Inside each track loop of a rescue robot, four bars hold a thin outer plate at a distance from the hull and carry the strips on which the chains slide. Make it one design for all eight positions; that is 16 a year.

From the hull wall's outer face:
- the outer plate's inner face lies at 118 mm. The wall is 3 mm thick and the plate 2 mm, each with a 5.5 mm hole on the bar's axis.
- two guide strips cross the bar at 27.5 and 97.5 mm, each fixed by an M4 countersunk screw. They bear on a flat 6 mm from the bar's axis, above it in the upper positions and below it in the lower ones.

In a hard landing a lower bar takes 980 N from its two strips, half on each. Wall and plate hold its ends. Dust, no water.

A flat seat 6 mm from the axis, needed above or below, points to 12 mm square bar. I saw 6061-T6 to 118 mm. Each end is drilled and tapped M5, with 11 mm of thread. The two M4 holes are tapped right through, so the same bar takes its strips on either side.

The holes are the weak sections. With 490 N on each strip and the ends taken as merely supported, the moment at the first hole is 490 × 0.94 × 27.5 = 12.7 N m. The section left there is 8 mm wide and 12 high, 192 mm³, so the stress is 66 MPa.

The holes are not symmetrical: 27.5 mm from one end, 20.5 from the other. The fitter must put the longer distance against the hull.

The model, in build123d:

```python
"""Standoff."""

from build123d import *

PITCH = {3: 0.5, 4: 0.7, 5: 0.8, 6: 1, 8: 1.25, 12: 1.75, 35: 1}
TRACK_MID = 102.5
TRACK_STRANDS = 73
INNER_CHAIN, OUTER_CHAIN = TRACK_MID - TRACK_STRANDS / 2, TRACK_MID + TRACK_STRANDS / 2
HULL_OUT = 40
BAR = 12
BAR_THREAD = 11
PLATE_Z = 158
STANDOFF_L = PLATE_Z - HULL_OUT
GUIDE_W = 14
GUIDE_EDGE = 5.5
GUIDES = (INNER_CHAIN - GUIDE_EDGE + GUIDE_W / 2, OUTER_CHAIN + GUIDE_EDGE - GUIDE_W / 2)
ON_FLOOR = (Align.CENTER, Align.CENTER, Align.MIN)
Y = Vector(0, 1, 0)
Z = Vector(0, 0, 1)


def facing(point, way):
    """A place at a point with its z along a direction."""
    return Location(Plane(point, z_dir=way))


def bore(places, diameter, depth):
    """Flat-ended holes, from each place down its z."""
    with Locations(*places):
        Cylinder(diameter / 2, depth, align=(Align.CENTER, Align.CENTER, Align.MAX), mode=Mode.SUBTRACT)


def tap_drill(thread, depth):
    """Diameter and depth of the drilled hole under a blind thread."""
    return round(thread - PITCH[thread], 1), depth + 3 * PITCH[thread]


def blind_hole(places, diameter, depth):
    bore(places, diameter, depth)
    with Locations(*[place * Pos(0, 0, -depth) * Rot(180, 0, 0) for place in places]):
        Cone(diameter / 2, 0, 0.3 * diameter, align=ON_FLOOR, mode=Mode.SUBTRACT)


def blind_thread(places, thread, depth):
    bore(places, thread, depth)
    blind_hole(places, *tap_drill(thread, depth))


GUIDE_HOLES = [z - HULL_OUT for z in GUIDES]
length = STANDOFF_L
across = GUIDE_HOLES

with BuildPart() as bar:
    Box(BAR, BAR, length, align=ON_FLOOR)
    blind_thread([facing((0, 0, 0), -Z), facing((0, 0, length), Z)], 5, BAR_THREAD)
    bore([facing((0, BAR / 2, z), Y) for z in across], 4, BAR)

result = bar.part
```
